Background: a handling robot's wrist is turned about the forearm by a reducer. This part links the reducer's output to the wrist body.

Distances run forward from the reducer's output face.
- Output: carrier Ø168, 14 tapped M12 on Ø120 for screws of class 12.9, dowel Ø6 at radius 62, O-ring 88 × 2 in a groove in its face. The carrier's outside alone centres the part.
- Wrist body: face at 63, spigot Ø150 × 6 with an O-ring 150 × 2 round its root, 16 flat-headed M8 of class 10.9 on Ø192, dowel Ø6 at radius 86.
- A Ø34 shaft passes through the middle. Grease behind must not reach the wrist; seal 34 × 45 × 7.
- Fixed parts behind: a collar Ø186 ending at −9, a flange Ø221 ending at −30, and a surrounding ring of Ø224 bore, whose one tab reaches −15.
- Torque: 1,100 N m, 2,750 at peak, 5,500 in an emergency stop. Bending: about 1.8 kN m.
- Swarf should not reach the gap behind the carrier. The joint's zero is set with a Ø6 gauge pin.
- Quantity: 300 a year.

Torque passes from a Ø120 screw circle to one of Ø192, so the natural shape is a cup: a web at the reducer and a wall out to the wrist. Ductile iron, sand-cast round a core, gives it in one piece; both ends are then machined.

- The web is 14 mm thick under the M12 heads. Friction holds 14 × 68 kN × 0.12 × 0.06 m = 6.9 kN m, more than the emergency stop.
- A 6 mm deep bore centres the drum on the carrier. The dowel enters a slot that points at the axis, so it sets the angle without fighting that fit.
- The Ø150 bore runs down to the web. It takes the wrist's spigot and leaves room for the screw heads, which reach Ø138.
- The wrist's 16 screws are M10, not the brief's M8. Flat heads allow an M8 about 21 kN, so friction would hold 16 × 21 kN × 0.12 × 0.096 m = 3.9 kN m: enough for the peak, but 1.6 short of the emergency stop. An M10 allows about 33 kN, and 16 of them hold 6.1 kN m. They are 35 long, and 18 mm of that is in the drum. The wrist body's designer is asked to open its 16 holes to Ø11, with countersinks of Ø22.4; the circle stays.
- A thin skirt of Ø203 reaches back over the fixed collar and stops 2 mm from the flange, covering the gap.
- The seal sits in the web. A reamed Ø6 hole in the outside takes the gauge.

The part in CadQuery (millimetres):

```python
"""Roll drum. z runs forward along the forearm; the reducer's output face, the brief's datum, lies at z = 917."""

import math
import cadquery as cq

FOREARM_LENGTH = 1200
STOCK = 3  # on machined faces of castings
DRAFT = math.tan(math.radians(1.3))
PLAY = 0.04
SPIGOT_PLAY = 0.12
WIDE = SPIGOT_PLAY - PLAY  # onto a large milled bore that takes a bought unit
LEAD_IN = 0.8
PITCH = {10: 1.5}
TAP_DRILL = {10: 8.5}
CLEARANCE = {12: 13.5}
FLARE_R = 119
NECK_SPIGOT = 150
ROLL_HOUSING_FRONT, DRUM_REAR, DRUM_FRONT, DRUM_R = 887, 904, 980, 110
NECK_REAR = DRUM_FRONT - FOREARM_LENGTH
NECK_FLANGE = -203
J5_SEAL = (34, 45, 7)


def turn(*points):
    """A polygon of radius and height, revolved about z."""
    return cq.Workplane("XZ").polyline(points).close().revolve(360, (0, 0, 0), (0, 1, 0))


def cylinder(d, z0, z1):
    return cq.Workplane("XY", origin=(0, 0, z0)).circle(d / 2).extrude(z1 - z0)


def blend(y, radius, z0, size0, z1, size1):
    """A loft between two rounded rectangles."""
    first = cq.Sketch().rect(*size0).vertices().fillet(radius)
    last = cq.Sketch().rect(*size1).vertices().fillet(radius)
    return (
        cq.Workplane("XY", origin=(0, y, z0))
        .placeSketch(first, last.moved(cq.Location((0, 0, z1 - z0))))
        .loft(ruled=True)
    )


def drilled(d, depth):
    """A drilled hole with its mouth at the origin, going down."""
    r = d / 2
    return turn((0, 0), (r, 0), (r, -depth), (0, -depth - r / math.tan(math.radians(59))))


CARRIER = 168
OUTPUT_CIRCLE = (120, 14, 12)  # diameter, count, size
WEB = 14  # of the link, under the output screws' heads
NECK_CIRCLE = (192, 16, 10, 35)  # M8 would slip in an emergency stop

DRUM_SKIRT = ROLL_HOUSING_FRONT + 2
OUTPUT_4 = 853 + 64
DRUM_FLOOR, DRUM_SEAL = OUTPUT_4 + WEB, OUTPUT_4 + 2 + J5_SEAL[2]

# Outside of the casting
rear, front = DRUM_SKIRT - STOCK, DRUM_FRONT + STOCK
drum = turn(
    (0, rear),
    (203 / 2 - (DRUM_REAR - rear) * DRAFT, rear),
    (203 / 2, DRUM_REAR),
    (DRUM_R + 1.8, DRUM_REAR),
    (DRUM_R + 1.8 - (front - DRUM_REAR) * DRAFT, front),
    (0, front),
)
drum = (
    drum.union(blend(102, 2, rear, (23, 13), DRUM_REAR, (24, 14)))
    .union(blend(108, 2, DRUM_REAR, (25, 20), DRUM_REAR + 33, (23, 18)))  # sighting mark
    .cut(blend(122, 3, DRUM_REAR + 18, (8, 20), DRUM_REAR + 34, (10, 21)))
)

# Cored holes
skirt_room = turn(
    (0, DRUM_SKIRT - 5), (96, DRUM_SKIRT - 5), (95, OUTPUT_4 - 6), (0, OUTPUT_4 - 6)
).edges(">Z").fillet(3)
drum = (
    drum.cut(skirt_room)
    .cut(cylinder(J5_SEAL[1] - 2 * STOCK, OUTPUT_4 - 3, DRUM_SEAL + 9))
    .cut(turn((0, 900), (37, 900), (36, OUTPUT_4 + 2), (0, OUTPUT_4 + 2)))
    .cut(turn((0, DRUM_FLOOR - 1), (36, DRUM_FLOOR - 1), (37, DRUM_FRONT), (0, DRUM_FRONT)))
)


def boring(d, start, end):
    """A bore that goes forward from start, with a lead-in."""
    r = d / 2
    return turn((0, start), (r + LEAD_IN, start), (r, start + LEAD_IN), (r, end), (0, end))


# Machined faces and bores
drum = (
    drum.cut(cylinder(2 * FLARE_R + 12, DRUM_SKIRT - STOCK - 1, DRUM_SKIRT))
    .cut(cylinder(2 * DRUM_R + 10, DRUM_FRONT, DRUM_FRONT + STOCK + 1))
    .cut(boring(CARRIER + WIDE, OUTPUT_4 - 6, OUTPUT_4))
    .cut(boring(J5_SEAL[1], OUTPUT_4 + 2, DRUM_SEAL))
    .cut(cylinder(NECK_SPIGOT, DRUM_FLOOR, DRUM_FRONT))
    # it squeezes an O-ring of 2 mm cord by a fifth
    .cut(cylinder(NECK_SPIGOT + 5, DRUM_FRONT - 1.6, DRUM_FRONT))
)

# For the dowel of the reducer. It points at the axis, as the carrier's outside alone centres the link
dowel_slot = (
    cq.Workplane("XY", origin=(OUTPUT_CIRCLE[0] / 2 + 2, 0, OUTPUT_4))
    .slot2D(8, 6)
    .extrude(1.5 * 6 + 1)
)
drum = drum.cut(dowel_slot)

# Clearance holes for the output screws
d, count, size = OUTPUT_CIRCLE
output_holes = (
    cq.Workplane("XY", origin=(0, 0, OUTPUT_4 - 0.5))
    .polarArray(d / 2, 180 / count, 360, count)
    .circle(CLEARANCE[size] / 2)
    .extrude(WEB + 0.5)
)
drum = drum.cut(output_holes)

# Tapped holes for the neck; the drill goes 2.5 pitches further than the thread
d, count, size, length = NECK_CIRCLE
thread = length + 1.6 * PITCH[size] - (NECK_FLANGE - NECK_REAR)
tapped = drilled(TAP_DRILL[size], thread + 2.5 * PITCH[size]).union(cylinder(size, -thread, 0)).val()
neck_holes = (
    cq.Workplane("XY", origin=(0, 0, DRUM_FRONT))
    .polarArray(d / 2, 180 / count, 360, count)
    .eachpoint(lambda place: tapped.moved(place), useLocalCoordinates=True)
)
drum = drum.cut(neck_holes)

# For half of a dowel, three diameters long
drum = drum.cut(drilled(6, 1.5 * 6 + 1).translate((86, 0, DRUM_FRONT)))

# A gauge with two pins, set in one such hole of each link, fixes the joint's zero
gauge_hole = (
    drilled(6, 10)
    .rotate((0, 0, 0), (0, 1, 0), 90)
    .translate((DRUM_R + 2, 0, 922))
    .rotate((0, 0, 0), (0, 0, 1), -45)
)

result = drum.cut(gauge_hole)
```
